Power cables lie on this floor where a branch tray leaves a main tray, and are tied down to it. The datum is the middle of the branch mouth, level with the top of the side rails' bottom flanges; x runs toward the main tray. The rails' outer faces are at y = ±150 mm up to x = 300, then curve outward at 500 mm radius about (300, ±650). Their flanges are 35 mm wide and 2 mm thick, with a 4 mm inside bend radius. A cross member lies 2 mm below the datum from x = 800 to 840, with M8 square-neck bolts at x = 820, y = 0 and ±350. The main tray's floor starts at x = 806 with its underside at datum level. The load is 1,000 N, spread, with at most 15 mm of sag. It works outdoors for 20 years; 2,000 are made yearly.

The sheet widens from 288 mm at the mouth to 1,120 mm across its rear feet, and its edges stay 6 mm inside the rails' outer faces to clear their bend radius. Plain 1.5 mm S235 would sag about 21 mm at x = 615, where the flanges are 435 mm apart. Three folded ribs, 4 mm high, cut the longest span to 330 mm, which sags about 7 mm.

Behind the last rib, an 890 mm wide strip steps down 2 mm onto the cross member, so the main tray's floor can lie over it. On each side the rib ends in a flat foot at flange level. A 5 mm relief lets the two levels fold separately.

Laser cutting and a press brake need no dedicated tool for this outline. Tie slots, 32 × 7 mm at 50 mm pitch, stay clear of the folds. Holes of 6 mm in the ribs release air when the welded body is hot-dip galvanised.

The model, in CadQuery:

```python
"""Floor. Ribbed sheet; the origin is the middle of the mouth, on the underside."""

from math import radians, sqrt, tan
import cadquery as cq

WIDTH = 300
RADIUS, STRAIGHT = 500, 300
CURVE_Y = WIDTH / 2 + RADIUS
REAR_X = STRAIGHT + RADIUS
CORNER_R = 3  # on cut corners that hands and cables meet
RAIL_T = 2
RAIL_R = 4  # inside radius at the flanges
APRON_FLANGE = 40  # the apron is the cross member under the rear strip
FLOOR_T, FLOOR_R = 1.5, 1.5
FLOOR_L, STRIP_W = REAR_X + APRON_FLANGE, 890
FLOOR_INSET = RAIL_T + RAIL_R  # the edges lie on the flat of the bottom flanges
FLOOR_W, FOOT_X = 1120, REAR_X + 4  # beside the strip, the last rib has a flat foot on each rail's flange
RELIEF_W, RELIEF_DEPTH = 5, 11  # bend relief between strip and foot
RIB_XS = (150, 450, 780)
RIB_TOP, RIB_H, RIB_ANGLE = 20, 4, 30
RIB_HOLE_D, RIB_HOLE_YS = 6, ((75,), (75,), (75, 175, 275))
TIE_L, TIE_W, TIE_PITCH = 32, 7, 50
TIE_FROM_MOUTH, TIE_FROM_RIB = 25, 45
TIE_ROWS = ((TIE_FROM_MOUTH, 4), (RIB_XS[0] - TIE_FROM_RIB, 4), (RIB_XS[0] + TIE_FROM_RIB, 4),
            (RIB_XS[1] - TIE_FROM_RIB, 4), (RIB_XS[1] + TIE_FROM_RIB, 6), (RIB_XS[2] - TIE_FROM_RIB, 14))
TIE_SLOTS = [(x, (i - (n - 1) / 2) * TIE_PITCH) for x, n in TIE_ROWS for i in range(n)]
RIB_HOLES = [(x, side * y) for x, ys in zip(RIB_XS, RIB_HOLE_YS) for side in (-1, 1) for y in ys]
SQUARE, SQUARE_R = 9, 1  # holds the neck of an ISO 8678 M8 tray bolt
BOLT_INSET = APRON_FLANGE / 2
BOLT_X = REAR_X + BOLT_INSET
BOLT_PITCH = 350
FLOOR_BOLT_YS = (-BOLT_PITCH, 0, BOLT_PITCH)


def sheet_section(line, thickness, y):
    """Section at y of a folded sheet from its middle line: the two ends (u, v), and corners (u, v, inside radius) between."""
    points = [cq.Vector(p[0], p[1]) for p in line]
    runs = [(b - a).normalized() for a, b in zip(points, points[1:])]
    normals = [cq.Vector(-run.y, run.x) for run in runs]

    def face_points(offset):
        """The ends of one face of the sheet, and the two ends of each bend between."""
        found = [points[0] + normals[0] * offset]
        for i in range(1, len(points) - 1):
            setback = (line[i][2] + thickness / 2) * tan(runs[i - 1].getAngle(runs[i]) / 2)
            found.append(points[i] - runs[i - 1] * setback + normals[i - 1] * offset)
            found.append(points[i] + runs[i] * setback + normals[i] * offset)
        found.append(points[-1] + normals[-1] * offset)
        return [(p.x, p.y) for p in found]

    top, bottom = face_points(thickness / 2), face_points(-thickness / 2)[::-1]
    section = cq.Workplane("XZ", origin=(0, y, 0)).moveTo(*top[0])
    for start, end in zip(top[1:-1:2], top[2:-1:2]):
        section = section.lineTo(*start).tangentArcPoint(end, relative=False)
    section = section.lineTo(*top[-1]).lineTo(*bottom[0])
    for start, end in zip(bottom[1:-1:2], bottom[2:-1:2]):
        section = section.lineTo(*start).tangentArcPoint(end, relative=False)
    return section.lineTo(*bottom[-1]).close()


def floor_line(rear_x=FLOOR_L, rear_z=-RAIL_T):
    """Middle line of the floor from the mouth, over the three cross ribs, to rear_x, where its underside is at rear_z."""
    mid, slope = FLOOR_T / 2, tan(radians(RIB_ANGLE))
    top = mid + RIB_H
    strip = mid + rear_z  # the rear strip steps down between the rails onto the apron
    line = [(0, mid)]
    for x, behind in zip(RIB_XS, (mid, mid, strip)):
        front, back = x - RIB_TOP / 2, x + RIB_TOP / 2
        line += [(front - RIB_H / slope, mid, FLOOR_R), (front, top, FLOOR_R),
                 (back, top, FLOOR_R), (back + (top - behind) / slope, behind, FLOOR_R)]
    return line + [(rear_x, strip)]


def floor_plan():
    """The floor seen from above, as a block: flared between the rails, with its slots and holes."""
    flare_r = RADIUS + FLOOR_INSET
    mouth_y = CURVE_Y - flare_r
    flare_x = STRAIGHT + sqrt(flare_r**2 - (CURVE_Y - FLOOR_W / 2) ** 2)
    relief_x = FOOT_X - RELIEF_DEPTH + RELIEF_W / 2
    plan = (
        cq.Workplane("XY")
        .lineTo(0, mouth_y)
        .lineTo(STRAIGHT, mouth_y)
        .tangentArcPoint((flare_x, FLOOR_W / 2), relative=False)
        .lineTo(FOOT_X, FLOOR_W / 2)
        .lineTo(FOOT_X, STRIP_W / 2 + RELIEF_W)
        .lineTo(relief_x, STRIP_W / 2 + RELIEF_W)
        .tangentArcPoint((relief_x, STRIP_W / 2), relative=False)
        .lineTo(FLOOR_L, STRIP_W / 2)
        .lineTo(FLOOR_L, 0)
        .close()
        .extrude(2 * RIB_H, both=True)
        .mirror("XZ", union=True)
        .edges("|Z")
        .filter(lambda e: e.Center().x > flare_x - 1)  # all corners of the strip and the feet
        .fillet(CORNER_R)
    )
    holes = (
        cq.Workplane("XY")
        .pushPoints(TIE_SLOTS)
        .slot2D(TIE_L, TIE_W)
        .pushPoints(RIB_HOLES)
        .circle(RIB_HOLE_D / 2)
        .extrude(2 * RIB_H, both=True)
    )
    squares = (
        cq.Workplane("XY")
        .pushPoints([(BOLT_X, y) for y in FLOOR_BOLT_YS])
        .rect(SQUARE, SQUARE)
        .extrude(2 * RIB_H, both=True)
        .edges("|Z")
        .fillet(SQUARE_R)
    )
    return plan.cut(holes).cut(squares)


floor = sheet_section(floor_line(), FLOOR_T, STRIP_W / 2).extrude(STRIP_W)
# the last rib runs out against the rails like the others, and comes down on their flanges
for y in (-STRIP_W / 2, FLOOR_W / 2):
    floor = floor.union(sheet_section(floor_line(FOOT_X, 0), FLOOR_T, y).extrude((FLOOR_W - STRIP_W) / 2))

result = floor.intersect(floor_plan())
```
